Inside an instrument, a bundle of thin wires comes down through a deck and fans out to plugs on a circuit board. This part hangs from the deck and gives the bundle a fixed point, so that a tug on a plug doesn't reach the sensor above.

- The deck is 8 mm thick. An M3 x 10 screw comes through it from above, its head sunk 3.5 mm because another unit covers it.
- The wires pass through a bush whose centre is 16.5 mm beside that screw. Under the deck the bush is 19.6 mm across.
- The bundle is a 4.6 mm braid and a thin pair. A nylon cable tie holds it 20 to 35 mm below the deck.
- A sheet panel stands 13 mm from the screw's axis, on another side.
- Allow for a pull of 20 N in any direction.
- 60 a year; wires must not chafe.

A round post suits a cable tie and has no lengthwise corners to chafe the wires. It is turned from 6061, 10 mm across and 36 long. That leaves 1.7 mm to the bush and 8 to the panel.

A groove, 10 mm wide and 0.5 deep, has its middle 28 mm below the deck. Its shoulders stop the tie from sliding off, and the width means that the tie needn't be placed exactly. The tie also presses the wires onto the outer edges of both shoulders. Left square, these would have no radius at all and could chafe the wires, so both are rounded to a 0.3 mm radius. That leaves 0.2 mm of straight wall in each shoulder to stop the tie.

One blind M3 thread in the upper end takes 5.5 mm of the screw. A 20 N pull at the groove's lower end gives 20 x 33 = 660 N mm. The end face, 4.7 mm in radius, turns that into about 140 N on the screw, well within what an M3 clamps with. Both ends are chamfered, and tumbling takes off the remaining burrs.

The part in FreeCAD (millimetres):

```python
"""Tie post. Hangs from the deck beside the grommet. A cable tie in its groove holds the edge sensor's loom.

Drawn upside down: z = 0 is the upper end, against the deck's underside, and z runs down from there.
"""

import FreeCAD as App
import Part
from FreeCAD import Vector

EDGE = 0.5  # chamfer on handled edges and lead-ins
BREAK = 0.3  # chamfer on the upper end
DRILL_POINT = 0.3  # length of a 118 degree point, in diameters
PITCH = {3: 0.5}
SCREWS = {
    "Tie post screw": ("ISO4762", 3, 10),
}
THREAD_DEPTH = {  # of blind holes
    "Tie post screw": 6.5,
}
TIE_POST_D = 10
TIE_POST_L = 36
TIE_GROOVE_D, TIE_GROOVE_W, TIE_DROP = 9, 10, 28  # the tie stands so far under the deck
TIE_SHOULDER_R = 0.3  # on the groove's outer edges, onto which the tie presses the wires


def half_section(points):
    """Half the section of a turned piece, from (diameter, height) pairs."""
    corners = [Vector(d / 2, 0, z) for d, z in points]
    return Part.Face(Part.makePolygon(corners + corners[:1]))


def groove(face_d, root_d, z, width):
    """The four corners of a turned groove, rising."""
    return [(face_d, z - width / 2), (root_d, z - width / 2), (root_d, z + width / 2), (face_d, z + width / 2)]


def blind_hole(d, depth):
    point = Part.makeCone(d / 2, 0, DRILL_POINT * d, Vector(0, 0, depth))
    return Part.makeCylinder(d / 2, depth).fuse(point)


def tapped_hole(m, depth):
    return Part.makeCylinder(m / 2, depth).fuse(blind_hole(m - PITCH[m], depth + 3 * PITCH[m]))


def screw_hole(name):
    return tapped_hole(SCREWS[name][1], THREAD_DEPTH[name])


section = half_section([(0, 0), (TIE_POST_D - 2 * BREAK, 0), (TIE_POST_D, BREAK), *groove(TIE_POST_D, TIE_GROOVE_D, TIE_DROP, TIE_GROOVE_W),
                        (TIE_POST_D, TIE_POST_L - EDGE), (TIE_POST_D - 2 * EDGE, TIE_POST_L), (0, TIE_POST_L)])
post = section.revolve(Vector(0, 0, 0), Vector(0, 0, 1), 360)
shoulders = [edge for edge in post.Edges
             if all(v.X > TIE_GROOVE_D / 2 + 0.1 and abs(v.Z - TIE_DROP) < TIE_GROOVE_W / 2 + 0.1 for v in edge.Vertexes)]
post = post.makeFillet(TIE_SHOULDER_R, shoulders)
post = post.cut(screw_hole("Tie post screw")).removeSplitter()

result = post
Part.show(result)
```
